- One of two grips by which a person carries a wafer box. Lift: 75 N up at x 188.5, y -63, z 240.
- Datum: box axis, y rearward, z up.
- Nothing beyond x 195.
- Box side: x 174 at the front, 171 at y -48, stepping in to 161 at y -37, 160 at y 66, then slanting inward.
- Two L rails on the wall, y -38 to 32, tapering 0.6 degrees rearward. Stems z 231.8 to 235.3 and 81.8 to 85.3; toes 4 downward, from 4.5 to 8 off the wall.
- Below each toe a catch, 0.8 proud of x 161, has its front face at y 54.
- Two forks at x 135 to 148, y 78 to 99, with slots z 236.8 to 239.8 and 86.8 to 89.8.
- It slides on from the rear.
- Gloved hands; washing at 60 °C; 60,000 of this hand yearly.

The lift acts 60 mm ahead of the rails' middle, so the handle needs a long hold on the wall. It is a U-shaped polycarbonate band, thinner toward the wall for draft. At the outside the grip is 4 mm thick, and the arms go from about 4.8 mm in front to 3.5 mm at the back. Lips about 11 mm deep stiffen both arms without a thick section. The tails run back into the forks, which steady them.

Each arm has a shoe with a channel that fits its rail with 0.2 mm play. Behind it a 22 mm finger rides over the 0.8 mm catch and drops in front. It then stands as a strut, so a rearward pull loads it end-on. The step in the box's side stops the handle forward.

The upright grip is 7 mm deep, with its outer edges rounded 1.4 mm. Its edges toward the box and those of the lip along it are rounded 1 mm as far as the fingers reach, since square ones would press just where the fingers pull. About 16 mm remains between it and the box for fingertips; the width limit allows no more without a thinner grip. A gloved fingertip is about 15 mm thick, so it goes in with 1 mm to spare. Behind a 13 mm grip it would not: that gap is 10 mm, some 5 mm too small. The thin grip is strong enough: even 75 N across its middle, over 93 mm between fixed ends, makes 870 N mm, which in a section of 4 by 7 mm is 27 MPa, and polycarbonate yields at about 60.

CAD program (FreeCAD, mm):

```python
"""Right handle."""

import math

import FreeCAD as App
import Part
from FreeCAD import Vector

FACE = -166
PLAY, SNUG, FINE_DRAFT = 0.2, 0.04, 0.6
WALL, BACK = 3.5, 171
WELL_DEPTH = 21
NECK = FACE + WELL_DEPTH + WALL  # where the body leaves the frame
ROOF_Z = 309  # outside, at the neck
SIDE_X, SIDE_FRONT, SIDE_REAR = 161, -37, 66  # the stepped-in part of the box's side
SIDE = [(174, NECK - 10), (171, -48), (SIDE_X, SIDE_FRONT), (SIDE_X - 1, SIDE_REAR), (143, 86), (130, 120), (111, BACK)]
CORNER_R = 6
RAIL_L, RAIL_T, RAIL_TOE, HANDLE_GAP = 70, 3.5, 4, 4.5  # L rails on the box's side
FINGER = 22
HANDLE_X, HANDLE_T, HANDLE_LIP, HANDLE_TAIL, LIP_END = 195, 4, 12, 101, 62
ARMS = (240, 90)  # top faces
TAIL_RIB = (100, 124)
GRIP_Y, GRIP_Z, GRIP_R, GRIP_W = (-86, -67), (114, 211), 23, 7  # a deeper grip would shut out gloved fingertips
GRIP_EDGE = 1  # rounding where the fingers pull

XY = App.Placement()
XZ = App.Placement(Vector(0, 0, 0), App.Rotation(Vector(1, 0, 0), 90))  # normal toward -y
YZ = App.Placement(Vector(0, 0, 0), App.Rotation(Vector(1, 1, 1), 120))  # normal toward +x


def slope(angle):
    return math.tan(math.radians(angle))


def outline(points, inset=0, z=0):
    """A polygon; a third number in a point rounds that corner."""
    area = sum(a[0] * b[1] - a[1] * b[0] for a, b in zip(points, [*points[1:], points[0]]))
    points = points[:: 1 if area > 0 else -1]  # anticlockwise
    corners = []
    for before, point, after in zip([points[-1], *points[:-1]], points, [*points[1:], points[0]]):
        u = Vector(point[0] - before[0], point[1] - before[1], 0).normalize()
        v = Vector(after[0] - point[0], after[1] - point[1], 0).normalize()
        inward = Vector(-u.y - v.y, u.x + v.x, 0) * (1 / (1 + u.dot(v)))
        corner = Vector(point[0], point[1], z) + inward * inset
        if len(point) == 3:
            turn = u.cross(v).z / (1 + u.dot(v))
            radius = math.copysign(point[2], turn) - inset  # negative in a hollow corner
            centre = corner + inward * radius
            middle = centre + (corner - centre).normalize() * abs(radius)
            corners.append((corner - u * (radius * turn), middle, corner + v * (radius * turn)))
        else:
            corners.append((corner,))
    edges = []
    for corner, following in zip(corners, [*corners[1:], corners[0]]):
        if len(corner) == 3:
            edges.append(Part.Arc(*corner).toShape())
        edges.append(Part.LineSegment(corner[-1], following[0]).toShape())
    return Part.Wire(edges)


def prism(points, start, end, taper=0, plane=XY):
    """A list of points, extruded along the plane's normal and narrowing toward end."""
    base = outline(points, 0, start)
    if taper:
        body = Part.makeLoft([base, outline(points, abs(end - start) * slope(taper), end)], True, True)
    else:
        body = Part.Face(base).extrude(Vector(0, 0, end - start))
    return body.transformed(plane.toMatrix())


def rectangle(x0, x1, y0, y1):
    return [(x0, y0), (x1, y0), (x1, y1), (x0, y1)]


def rail(gap, play):
    """The channel that takes a tapered L rail along z on the wall y = 0, its toe toward -x."""
    back, tip, under, top, stem = RAIL_T + play, -RAIL_TOE - play, gap - play, gap + RAIL_T + play, -play
    length = RAIL_L + play
    growth = length * slope(FINE_DRAFT)
    # the ledge under the toe grows along the channel, and its corner grows round
    ledge = [
        prism([(-10, 0), (stem, 0), (stem + growth, length), (-10, length)], -under, 10, plane=XZ),
        prism([(-10, 0), (under, 0), (under + growth, length), (-10, length)], -10, stem, plane=YZ),
        Part.makeCone(0, growth, length, Vector(stem, under, 0), Vector(0, 0, 1), 90),
    ]
    return prism(rectangle(tip, back, -2.4, top), 0, length, FINE_DRAFT).cut(ledge)


def rearward(origin):
    """A place whose z runs toward the back of the box, and x upward."""
    return App.Placement(origin, App.Rotation(Vector(1, 1, 1), 240))


SIDE_RAILS = [rearward(Vector(SIDE_X, SIDE_FRONT - 1, z - HANDLE_T - RAIL_T - 0.7)) for z in ARMS]
HANDLE_CATCH = RAIL_L + FINGER


def hull(inset=0):
    """The right half of the stepped body behind the frame, or the room at a distance inside it."""
    plan = [(0, NECK - 10), SIDE[0], *((x, y, CORNER_R) for x, y in SIDE[1:]), (0, BACK)]
    return Part.Face(outline(plan, inset)).extrude(Vector(0, 0, ROOF_Z))


def make_right_handle():
    (y0, y1), z0, z1 = GRIP_Y, ARMS[0], ARMS[1] - HANDLE_T
    rear, root, lip_x, low = HANDLE_TAIL + 10, 133, HANDLE_X - 3, z0 - HANDLE_T - HANDLE_LIP
    fall, thin = (rear - y0) * slope(FINE_DRAFT) / 2, HANDLE_T - (HANDLE_X - root) * slope(FINE_DRAFT)

    # a U-shaped band, thinner toward the wall and the back
    handle = prism([(rear, z1 + fall), (y1, z1 - fall, GRIP_R), (y0, z0, GRIP_R), (rear, z0)], HANDLE_X, root, FINE_DRAFT, YZ)
    handle = handle.cut(prism([(rear + 5, z1 + thin), (y1 + thin, z1 + thin, GRIP_R - thin), (y0 + thin, z0 - thin - fall, GRIP_R - thin), (rear + 5, z0 - thin + fall)], root, HANDLE_X, FINE_DRAFT, YZ))
    rim = [e for e in handle.Edges if e.BoundBox.XMin > HANDLE_X - 0.1 and e.CenterOfMass.y < HANDLE_TAIL]
    handle = handle.makeFillet(1.4, rim)
    handle = handle.common(prism([(SIDE[0][0], y0 - 5), (HANDLE_X, y0 - 5), (HANDLE_X, 68), (156, HANDLE_TAIL), (root, HANDLE_TAIL), (SIDE_X, -50)], 0, ROOF_Z))
    handle = handle.cut(hull(-PLAY))

    # finger room behind the grip
    handle = handle.cut(prism([(root, GRIP_Z[0] - 6), (HANDLE_X - GRIP_W, GRIP_Z[0] + 2, 5), (HANDLE_X - GRIP_W, GRIP_Z[1] - 2, 5), (root, GRIP_Z[1] + 6)], 50, 100, plane=XZ))
    grip_x = HANDLE_X - GRIP_W
    inner = [e for e in handle.Edges if e.Length > 50 and e.BoundBox.XMin > grip_x - 0.1 and e.BoundBox.XMax < grip_x + 0.1]
    handle = handle.makeFillet(GRIP_EDGE, inner)

    # stiffening lips
    lips = prism([(LIP_END, z1 + 2), (y1 + 2, z1 + 2, GRIP_R - 2), (y0 + 2, z0 - 2, GRIP_R - 2), (LIP_END, z0 - 2)], lip_x, root, plane=YZ)
    lips = lips.cut(prism([(rear, z1 + 1), (y1 + 9, z1 + 1, GRIP_R - 9), (y0 + 12, low, GRIP_R - 9), (LIP_END, low + 1.5, 5), (LIP_END + 0.5, z0)], lip_x, root, plane=YZ))
    lips = lips.fuse(prism([(-45, z1 + 2), (-40, z1 - HANDLE_LIP, 5), (LIP_END, z1 - HANDLE_LIP + 1.2, 5), (LIP_END, z1 + 2)], lip_x, root, plane=YZ))
    lips = lips.common(prism([(lip_x - 3.6, y0), (lip_x, y0), (lip_x, LIP_END), (lip_x - 2, LIP_END)], 0, ROOF_Z))
    # the free edges of the lip are rounded along the grip and round its upper corner
    reach = prism(rectangle(y0, -45, GRIP_Z[0], z0), HANDLE_X, root, plane=YZ)
    held = lips.common(reach)
    held = held.makeFillet(GRIP_EDGE, [e for e in held.Edges if e.Length > 50 and e.CenterOfMass.y > -70])
    lips = lips.cut(reach).fuse(held)
    handle = handle.fuse(lips).removeSplitter()

    # a shoe and a tail rib for each rail, with a snap finger that stands as a strut against its catch
    sole, end = -RAIL_TOE - 4.1, HANDLE_CATCH - SNUG
    rib = prism(rectangle(sole + 0.8, RAIL_T + 3, 7.6, 10.2), RAIL_L, TAIL_RIB[1], FINE_DRAFT)
    rib = rib.cut(prism([(sole, TAIL_RIB[0]), (2, TAIL_RIB[1]), (sole, TAIL_RIB[1])], 0, -HANDLE_LIP, plane=XZ))
    shoe = prism(rectangle(sole, RAIL_T + 2.5, 1.4, HANDLE_GAP + RAIL_T + 3), 2, RAIL_L, FINE_DRAFT)
    finger = prism([(2.2, RAIL_L), (4.6, RAIL_L), (2, end), (0, end)], sole + 0.8, -2 * PLAY, plane=YZ)
    channel = rail(HANDLE_GAP, PLAY)
    for place in SIDE_RAILS:
        matrix = place.toMatrix()
        for piece in (rib, shoe, finger):
            handle = handle.fuse(piece.transformed(matrix)).removeSplitter()
        handle = handle.cut(channel.transformed(matrix))
    return handle.removeSplitter()


result = make_right_handle()
Part.show(result)
```
